Yearly need: 240 pins, each the hinge between a fork and the cross of a universal joint.

Measured from the pin's middle:
- The cross holds it in a 16.03 mm bore that supports it out to 16.8 mm each way. It must slide in by hand.
- An M6 set screw in the cross presses on it at mid-length, square to the pin.
- Two full-complement needle bearings without inner rings, for a 16 mm shaft and 12 mm wide, sit in the fork, centred at ±25.5 mm.
- Closed caps begin at ±32 mm.
- Load across the pin: 12 kN in work, 35 kN in a rare overrun, shared by the two bearings.
- Motion: up to 35° each way, greased.
- After years in service it must still come out, from whichever end can be reached.

The needles run straight on the pin, so its surface must be as hard as a bearing ring while the core stays tough. It is turned from 16MnCr5, case-hardened and ground to 16 mm h5. At 63 mm long it ends 0.5 mm short of each cap.

Each bearing's load acts 8.7 mm outside the edge of the cross. In the overrun that gives 17.5 kN × 8.7 mm / 377 mm³, about 400 MPa, with the threaded hole in the end taken off the section. In work it is about 140 MPa.

The neck, described below, is stressed higher. In the overrun the pin bows by about 0.03 mm inside the cross, which its play there allows, so the whole moment reaches the neck. On the neck's 331 mm³ that is about 460 MPa, and about 160 MPa in work. The core of 16MnCr5 yields at about 600 MPa, so the pin holds.

A neck of 15 mm, 8 mm wide, takes the set screw. Any burr the screw raises stays below the 16 mm surface, so the pin still slides out. Both ends have an M8 thread, 15 mm deep, for a puller. The threads are plugged during hardening.

The model, in CadQuery:

```python
"""Fork pin."""

import cadquery as cq

PIN_D, PIN_L, PIN_TAP = 16, 63, 15  # either end takes an M8 puller
PIN_NECK, PIN_NECK_W = 15, 8  # the set screw bears here, below the raceways
PITCH = {4: 0.7, 5: 0.8, 6: 1, 8: 1.25, 10: 1.5, 12: 1.75, 16: 2}


def turned(outside):
    """A turned piece from its outside, as (diameter, z) with z rising, from axis to axis."""
    points = [(d / 2, z) for d, z in outside]
    return cq.Workplane("XZ").polyline(points).close().revolve(360, (0, 0, 0), (0, 1, 0))


def tapped(d, depth):
    """A blind tapped hole, down from z = 0: the thread, then the tap drill's run and point."""
    core, floor = d - PITCH[d], depth + 3 * PITCH[d]
    return turned([(0, -floor - 0.3 * core), (core, -floor), (core, -depth), (d, -depth), (d, 0), (0, 0)])


def both_ends(half):
    return [(d, -z) for d, z in half[::-1]] + half


PIN_HALF = [
    (PIN_NECK, PIN_NECK_W / 2),
    (PIN_D, PIN_NECK_W / 2),
    (PIN_D, PIN_L / 2 - 0.8),
    (PIN_D - 1.6, PIN_L / 2),
    (0, PIN_L / 2),
]
PIN_OUTSIDE = both_ends(PIN_HALF)

hole = tapped(8, PIN_TAP).translate((0, 0, PIN_L / 2))
pin = turned(PIN_OUTSIDE).cut(hole).cut(hole.mirror("XY"))

result = pin
```
